A truck lifts a full waste bin by two forks, one along each side wall. This part guides and carries the right-hand fork.

Measure outward from the side wall's outer face, and down from the underside of the rim rail.

- The side wall is 2.66 mm steel and 610 mm deep between its folded front and rear edges. Its outer face is flat for the middle 603 mm.
- The rail's underside runs the full depth, from 6 to 38 mm out, and is available to share the load. Its outer 7 mm curve upward, so it bears only to 31 mm out.
- The fork needs a clear height of 191 to 229 mm. The outboard guide's inner face must be 89 to 101 mm out.
- A 4.76 mm protection plate lies on the side wall at the front. It ends 182 mm ahead of mid-depth, and its top is 168 mm down.
- Load: 2,900 N upward. A tilted fork puts all of it on the edge of the front or rear opening.
- Forks also strike the part when entering.
- Outdoors, painted. 1,000 a year, plus 1,000 mirrored.

The worst load is a fork edge at the mouth, so the part needs thickness there and something solid above it. It is a channel of 4.76 mm S355, laser-cut, with both legs bent on the press brake and welded to the side wall. The top leg lies tight under the rail, which shares the 2,900 N. I estimate 113 MPa at the mouth against 213 allowed, still to be tested.

Inside, it is 200 mm high, and the outboard wall is 99.5 mm out, both within the fork's limits. Its length of 596 mm uses nearly all of the side wall's flat face and leaves 3.5 mm at each end. The bends have an inside radius of 9 mm, which this grade needs at this thickness.

The lower leg would run into the protection plate. Its edge is cut back by the plate's 4.76 mm at the front, ending 1 mm behind the plate.

The part in FreeCAD (millimetres):

```python
"""Right pocket. The fork lifts its top leg against the rim rail; of plate, because a tilted fork bears on the edge of the mouth.

The origin is on the side wall's outer face at mid-depth, level with the pocket's underside, 209.52 mm below the rail's.
X points outward, Y to the rear and Z up.
"""

import FreeCAD as App
import Part
from FreeCAD import Vector

WALL_T, PLATE_T = 2.66, 4.76
PLATE_R = 9  # S355 takes a wide bend
FIT_GAP = 1
WIDTH = 1829
DEPTH = 610
FORK_SPAN, POCKET_H, POCKET_L = 2028, 200, 596
POCKET_W = (FORK_SPAN - WIDTH) / 2
BUMP_L = 126


def rounded_box(width, height, radius, z):
    """Box of the pocket's length, with its two long outer edges rounded."""
    box = Part.makeBox(width, POCKET_L, height, Vector(0, -POCKET_L / 2, z))
    edges = [e for e in box.Edges if e.BoundBox.XMin > width - 0.01 and e.BoundBox.YLength > 1]
    return box.makeFillet(radius, edges)


bore = rounded_box(POCKET_W, POCKET_H, PLATE_R, PLATE_T)
notch = Part.makeBox(
    2 * PLATE_T,
    2 * (BUMP_L + FIT_GAP),
    PLATE_T,
    Vector(-PLATE_T, -DEPTH / 2 - WALL_T - BUMP_L - FIT_GAP, 0),  # clears the protection plate
)

pocket = (
    rounded_box(POCKET_W + PLATE_T, POCKET_H + 2 * PLATE_T, PLATE_R + PLATE_T, 0)
    .cut(bore)
    .cut(notch)
)

result = pocket
Part.show(result)
```
